Each of a drone's two small front wings turns on a 6 mm steel shaft, and a servo moves it through a link. You design the arm that joins link and shaft.

Datum: the shaft's axis, wing at neutral. The link's rod end pivots on an M3 screw 17.9 mm ahead of the axis and 41.3 mm below it. On the arm's outer face a spacer, 7.9 mm across, bears round the shaft. The shaft has an upright notch, 3.175 mm wide and round-bottomed, centred 3.8 mm behind the axis and in line with the arm's mid-thickness. Use it to set the wing's angle and to keep the shaft from pulling out.

The wing swings 15° each way. Working torque is 2.4 N m and the stalled servo gives 7.6 N m; there must be no play. Tools reach the shaft only from above, through a hatch. The same piece should serve both sides. Quantity: 48 a year.

Play at the shaft would let the wing flutter, so the hub is a split clamp rather than a bore that is only pinned. The arm is flat, which suits a laser-cut blank of 6.35 mm 6061-T6, then reamed, tapped and slit. Flat and symmetric through its thickness, it serves both sides.

The pivot lies 45 mm from the shaft, so a stalled servo pulls with 7.6 / 0.045 = 169 N. The arm tapers from a 7 mm radius at the hub to 4 mm round the M3 thread.

A 1.2 mm slit runs back from the 6 mm bore through a lug. The M3 clamp screw stands upright 3.8 mm behind the axis, where it passes through the shaft's notch. One screw therefore clamps the shaft, sets its angle and keeps it in. Its head sits on a flat 4.5 mm above the axis, open to a driver from the hatch. The upper jaw has a 3.4 mm hole; the lower one is tapped.

Alone, the clamp wouldn't hold against a stalled servo. The screw stands 8.8 mm from the middle of the hub's front wall and the shaft 5 mm, so a screw tightened to 2 kN grips the shaft with 2 x 8.8 / 5 = 3.5 kN. At a friction of 0.15 that holds 2 x 0.15 x 3.5 x 3 = 3.2 N m: enough for the working 2.4 N m, but 4.4 N m short of 7.6. So the hub has a pin as well: a 2 x 12 hardened dowel, upright at mid-thickness and 0.5 mm ahead of the shaft's axis. Its hole, 13 mm deep from the hub's top, is drilled through the shaft into the arm on the bench, with the lever clamped on at its angle, and reamed so that the dowel slides; from then on lever and shaft stay a pair. The shaft's designer is asked to allow this 2 mm hole, which leaves 1.7 mm of steel between it and the notch. The dowel goes in from the hatch with threadlocker, before the screw is tightened; the clamp still takes up the play. Even alone, the dowel bears 7.6 / 0.006 = 1.3 kN on each side of the shaft, or 400 MPa in shear, which hardened steel stands. It presses on 2 x 3 mm of the hub with 210 MPa, except at the top towards the screw. There the flat leaves a lip of only 0.3 mm, which I don't count, and 1.5 mm of sound wall below it. With the clamp holding its 3.2 N m, the dowel presses there with 4.4 / 0.006 = 730 N on 2 x 1.5 mm, or 240 MPa; 6061-T6 stands about 380 in bearing. With the clamp loose it would be 420 MPa, which dents that wall but doesn't tear it.

The model, in CadQuery:

```python
"""Canard lever. Flat, on the shaft's axis; one shape serves both sides. The clamp carries the working torque; the screw in its notch clocks the shaft and keeps it in; a dowel through hub and shaft backs the clamp up when the servo stalls."""

import math
import cadquery as cq

LEAD_IN = 0.3
CROSS_SLIT = 1.2
HEAD_ROOM = {3: 6, 4: 7.6}
SMALL_BEARING = (6, 13, 5)
PLATE = 6.35
CANARD_Y = 480
CANARD_Z = 402
CANARD_ARM, CANARD_LEVER, CANARD_LINK = 18, 45, 86  # the servo's horn, the lever and the link between them: geared down 2.5 to 1
CANARD_SERVO_Z = 343
CANARD_SERVO_Y = CANARD_Y + math.sqrt(CANARD_LINK**2 + (CANARD_LEVER - CANARD_ARM) ** 2 - (CANARD_Z - CANARD_SERVO_Z) ** 2)  # at neutral both arms stand square to the link
LEVER_R = (7, 4)
PINCH_AT = 3.8
PINCH_SEAT = 4.5
PINCH_LUG = (8, 16)
DOWEL_D, DOWEL_FOOT = 2, (-0.5, -6)  # hole for a hardened dowel 2 x 12: y and z of its foot, 13 below the hub's top


def polar(middle, r, angle):
    return middle[0] + r * math.cos(angle), middle[1] + r * math.sin(angle)


def link(plane, a, ra, b, rb):
    """Two circles and the tangents between them."""
    along = math.atan2(b[1] - a[1], b[0] - a[0])
    lean = math.acos((ra - rb) / math.dist(a, b))
    return (
        plane.moveTo(*polar(a, ra, along + lean))
        .threePointArc(polar(a, ra, along + math.pi), polar(a, ra, along - lean))
        .lineTo(*polar(b, rb, along - lean))
        .threePointArc(polar(b, rb, along), polar(b, rb, along + lean))
        .close()
    )


def canard_reach():
    """The lever's pin from the shaft, at neutral: square to the link."""
    y, z = CANARD_SERVO_Y - CANARD_Y, CANARD_SERVO_Z - CANARD_Z
    base, far = math.hypot(y, z), math.hypot(CANARD_LINK, CANARD_ARM)
    share = (base**2 + CANARD_LEVER**2 - far**2) / (2 * base * CANARD_LEVER)
    return polar((0, 0), CANARD_LEVER, math.atan2(z, y) - math.acos(share))


side = cq.Workplane("YZ", origin=(-PLATE / 2, 0, 0))
pin = canard_reach()

# Hub and arm, and a lug with a flat for the head of the clamp's screw.
lever = (
    link(side, (0, 0), LEVER_R[0], pin, LEVER_R[1])
    .extrude(PLATE)
    .union(side.moveTo(0, PINCH_SEAT - PINCH_LUG[1]).rect(*PINCH_LUG, centered=False).extrude(PLATE))
    .cut(side.moveTo(PINCH_AT - HEAD_ROOM[3] / 2, PINCH_SEAT).rect(*PINCH_LUG, centered=False).extrude(PLATE))
)

# The shaft's bore, its mouths chamfered
lever = (
    lever.cut(side.circle(SMALL_BEARING[0] / 2).extrude(PLATE))
    .edges("%CIRCLE")
    .edges(cq.selectors.RadiusNthSelector(0))
    .chamfer(LEAD_IN)
)

screw = cq.Workplane("XY", origin=(0, PINCH_AT, 0))
lever = (
    lever.cut(side.moveTo(*pin).circle(3 / 2).extrude(PLATE))
    .cut(cq.Workplane("XY").box(PLATE, PINCH_LUG[0], CROSS_SLIT).translate((0, PINCH_LUG[0] / 2, 0)))
    .cut(screw.circle(3.4 / 2).extrude(PINCH_SEAT))
    .cut(screw.circle(3 / 2).extrude(-PINCH_LUG[1]))
    .cut(cq.Workplane("XY", origin=(0, *DOWEL_FOOT)).circle(DOWEL_D / 2).extrude(PINCH_LUG[1]))  # drilled and reamed together with the shaft
)

result = lever
```
